- Closes the front of a scanner's hand-swapped battery, carries its charging socket and one of its hanging studs.
- Datum: middle of the case's end face; x to the right as seen from outside, z up, y into the case.
- Case: 34 × 123 mm, corners R12, M3 threads at (±9, ±54). Its opening is 29 mm wide to z = ±48.5, then 7 mm wide to ±58.5.
- Charging socket: M12 × 1, 8 mm of thread, at (1, 15). Its flange covers z = 6 to 27.
- Stud: M4 shoulder screw with a 5 mm shoulder, entering the side toward −x at z = 27.5, y = −4.5. The shoulder seats at x = −17.3.
- The chassis wall is at x = −18. Stay within 15 mm of the case in y.
- Loads: the 1.2 kg pack hangs on three such studs; a thumb pushes about 30 N to seat it.
- Sealed to IP65. 60 a year.

The cap has to be lid, socket panel and hanger at once, so it is a solid plate milled from 6061-T6. It is 8 mm thick, which gives the socket its full thread.

The seal is a foam strip in a groove 2.6 mm wide and 1.4 mm deep in the inner face. It follows the stepped opening and passes inside the four countersunk M3 screws, so their holes need no sealing.

The stud's thread runs in from the edge, behind that groove. Its axis is 4.5 mm from the case, 0.5 mm off the plate's middle, which leaves 1.1 mm of metal between thread and groove. A pocket 5 mm across and 0.6 mm deep takes the end of the shoulder, so the thread doesn't bear the pack's weight alone.

The plate overhangs the case by 0.9 mm all round. Two pads stand 4 mm proud outside. The upper one, at z = 37, is for the thumb: close to the stud's level, so a push slides the pack with little tilt.

The part in FreeCAD (millimetres):

```python
"""Front cap. The origin is the middle of the plate's thickness: the case's end face is y = 4, and outward is -y."""

import FreeCAD as App
import Part
from FreeCAD import Vector

X = Vector(1, 0, 0)
Y = Vector(0, 1, 0)
SIDES = (-1, 1)  # near and far, or left and right
CORNERS = [(sx, sy) for sx in SIDES for sy in SIDES]
PITCH = {2.5: 0.45, 3: 0.5, 4: 0.7, 5: 0.8, 6: 1}
CLEAR = {2.5: 2.9, 3: 3.4, 4: 4.5, 5: 5.5, 6: 6.6}
SUNK_HEAD = {3: 6.72, 4: 8.96}  # ISO 10642
PLAY = 0.1
END_T = 8
GASKET_W = 2.4
GROOVE_DEPTH = 1.4
SEAL_R = 1.7
GROOVE_W = GASKET_W + 2 * PLAY
BOX_Y = -27
MOUNT_OFF = 0.5
PACK_THREAD = (12, 1)
BATTERY_AT = Vector(47, BOX_Y, 157.5)
BATTERY_W = 34
BATTERY_H = 123
BATTERY_R = 12
BATTERY_RIM = 0.9
BATTERY_SCREWS = [(9 * sx, 54 * sz) for sx, sz in CORNERS]
BATTERY_SEAL = (15.8, 49.8, 4.9, 59.7)
STUDS = [(-1, 185), (1, 182), (1, 204)]
STUD_D = 5
STUD_PILOT = 0.6
CHARGE_AT = (1, 15)
PAD_T = 4
LOWER_PAD = ((-2, -39), (26, 20))
THUMB_PAD = ((-6, 37), (18, 14))


def drilled(part, at, into, d, depth):
    return part.cut(Part.makeCylinder(d / 2, depth, at, into))


def countersunk(part, at, into, d, top_d):
    return part.cut(Part.makeCone(top_d / 2, d / 2, (top_d - d) / 2, at, into))


def tapped(part, at, into, m, depth):
    """A blind thread, drilled three pitches deeper."""
    part = drilled(part, at, into, m, depth)
    return drilled(part, at, into, m - PITCH[m], depth + 3 * PITCH[m])


def sunk_hole(part, at, into, m, depth):
    part = drilled(part, at, into, CLEAR[m], depth)
    return countersunk(part, at, into, CLEAR[m], SUNK_HEAD[m])


def outline(corners, y):
    """A right-angled polygon in the XZ plane at y; a corner's third number is its radius."""
    points = [Vector(c[0], y, c[1]) for c in corners]
    arcs = []
    for i, p in enumerate(points):
        r = corners[i][2]
        start = p + (points[i - 1] - p).normalize() * r
        end = p + (points[(i + 1) % len(points)] - p).normalize() * r
        centre = start + end - p
        arcs.append((start, centre + (p - centre).normalize() * r, end))
    edges = []
    for i, (start, middle, end) in enumerate(arcs):
        edges.append(Part.Arc(start, middle, end).toShape())
        edges.append(Part.LineSegment(end, arcs[(i + 1) % len(arcs)][0]).toShape())
    return Part.Face(Part.Wire(edges))


def rounded_rectangle(at, size, r, y):
    x, z = at
    w, h = size
    return outline([(x + sx * w / 2, z + sz * h / 2, r) for sx, sz in ((1, 1), (-1, 1), (-1, -1), (1, -1))], y)


def stepped(quarter, y):
    """An outline that is symmetric both ways, from the corners of its upper right quarter."""
    top = [*quarter, *[(-c[0], c[1], c[2]) for c in reversed(quarter)]]
    return outline([*top, *[(c[0], -c[1], c[2]) for c in reversed(top)]], y)


def seal(line, width, y):
    """A band along a seal's middle line."""
    side, step, neck, top = line
    outer, inner = [
        stepped([(side + out, step + out, SEAL_R + out), (neck + out, step + out, SEAL_R - out), (neck + out, top + out, SEAL_R + out)], y)
        for out in (width / 2, -width / 2)
    ]
    return outer.cut(inner)


def seal_groove(part, line, side):
    """In the inner face of an end plate."""
    groove = seal(line, GROOVE_W, -side * END_T / 2)
    return part.cut(groove.extrude(Y * (side * GROOVE_DEPTH)))


def make_battery_cap(side, *sockets):
    w, h, face = BATTERY_W + 2 * BATTERY_RIM, BATTERY_H + 2 * BATTERY_RIM, side * END_T / 2
    cap = rounded_rectangle((0, 0), (w, h), BATTERY_R + BATTERY_RIM, -END_T / 2).extrude(Y * END_T)
    if side < 0:
        pads = [rounded_rectangle(at, size, 2, -END_T / 2).extrude(Y * -PAD_T) for at, size in (LOWER_PAD, THUMB_PAD)]
        cap = cap.multiFuse(pads).removeSplitter()
    for x, z in sockets:
        cap = drilled(cap, Vector(x, -END_T / 2, z), Y, PACK_THREAD[0], END_T)
    cap = seal_groove(cap, BATTERY_SEAL, side)
    for x, z in BATTERY_SCREWS:
        cap = sunk_hole(cap, Vector(x, face, z), Y * -side, 3, END_T)
    for z in (z for end, z in STUDS if end == side):
        cap = drilled(cap, Vector(-w / 2, side * MOUNT_OFF, z - BATTERY_AT.z), X, STUD_D, STUD_PILOT)
        cap = tapped(cap, Vector(STUD_PILOT - w / 2, side * MOUNT_OFF, z - BATTERY_AT.z), X, 4, 6.1)
    return cap


result = make_battery_cap(-1, CHARGE_AT)
Part.show(result)
```
